Two castors under the tail of a watering robot share a rocking axle, and this part joins them to its pivot. From its centre, x to the rear and y to the right, the castors' plates lie beneath it at y ±220, each 135 × 110 with M10 holes at 105 × 80; on top stand two pivot blocks with M8 threads at x ±50, y ±26, and a stiff aluminium bar, 40 mm square and 460 long, lies along y between them and takes M8 screws at y ±48 and ±144. One castor may carry the whole 1,310 N for a moment, with its wheel 65 off the swivel, fore or aft; a scanner stands 82 behind the centre. It runs outdoors, and 25 are built a year.

The bar on top takes most of the bending between castor and pivot. What it takes badly is twist, as a slotted bar is soft that way, and a castor's offset wheel twists the axle with 1,310 × 65 = 85 N m. That is this plate's work.

Across a pair of castor holes 128 mm of width remain. At 9.53 thick the shear is 3 × 85,000 / (128 × 9.53²) = 22 MPa.

The plate is 150 × 570. It covers the castors' plates, which reach 67.5 and 275 from the centre, and ends 7 ahead of the scanner.

It is flat, laser-cut 5052 with all holes made in the same cut: eight of 11 for the castors, and eight of 9 for blocks and bar. The corners are rounded to 12.

The part in build123d (millimetres):

```python
"""Rocker plate."""

from build123d import *

SIDES = (-1, 1)  # left, right
CUT = Mode.SUBTRACT
PLATE_3_8 = 9.53
CLEAR = {3: 3.4, 4: 4.5, 5: 5.5, 6: 6.6, 8: 9, 10: 11, 12: 13.5, 16: 16.3, 20: 20.5}  # clearance holes by thread
CASTOR_X = 640
CASTOR_Y = 220
CASTOR_BOLTS = (105, 80)
ROCKER_PLATE = (150, 570)
ROCKER_BEAM_YS = (-144, -48, 48, 144)
BLOCK_FEET = 52
LUG_X = 50
CASTOR_HOLES = [(s * CASTOR_BOLTS[0] / 2, t * CASTOR_BOLTS[1] / 2) for s in SIDES for t in SIDES]
LUG_HOLES = [(CASTOR_X + s * LUG_X, t * BLOCK_FEET / 2) for s in SIDES for t in SIDES]


def slab(w, h, z0, z1, r=0, at=((0, 0),), on=Plane.XY, mode=Mode.ADD):
    """Extrudes rectangles from z0 to z1 above a plane."""
    with BuildSketch(on.offset(z0)) as outline:
        with Locations(*at):
            RectangleRounded(w, h, r) if r else Rectangle(w, h)
    extrude(outline.sketch, z1 - z0, mode=mode)


def rod(d, z0, z1, at=((0, 0),), on=Plane.XY, mode=Mode.ADD):
    """Extrudes circles from z0 to z1 above a plane."""
    with BuildSketch(on.offset(z0)) as outline:
        with Locations(*at):
            Circle(d / 2)
    extrude(outline.sketch, z1 - z0, mode=mode)


def bore(d, z0, z1, at=((0, 0),), on=Plane.XY):
    rod(d, z0, z1, at, on, CUT)


with BuildPart() as plate:
    slab(*ROCKER_PLATE, 0, PLATE_3_8, 12)
    bore(CLEAR[10], 0, PLATE_3_8, [(u, s * CASTOR_Y + v) for s in SIDES for u, v in CASTOR_HOLES])
    bore(CLEAR[8], 0, PLATE_3_8, [(x - CASTOR_X, y) for x, y in LUG_HOLES] + [(0, y) for y in ROCKER_BEAM_YS])

result = plate.part
```
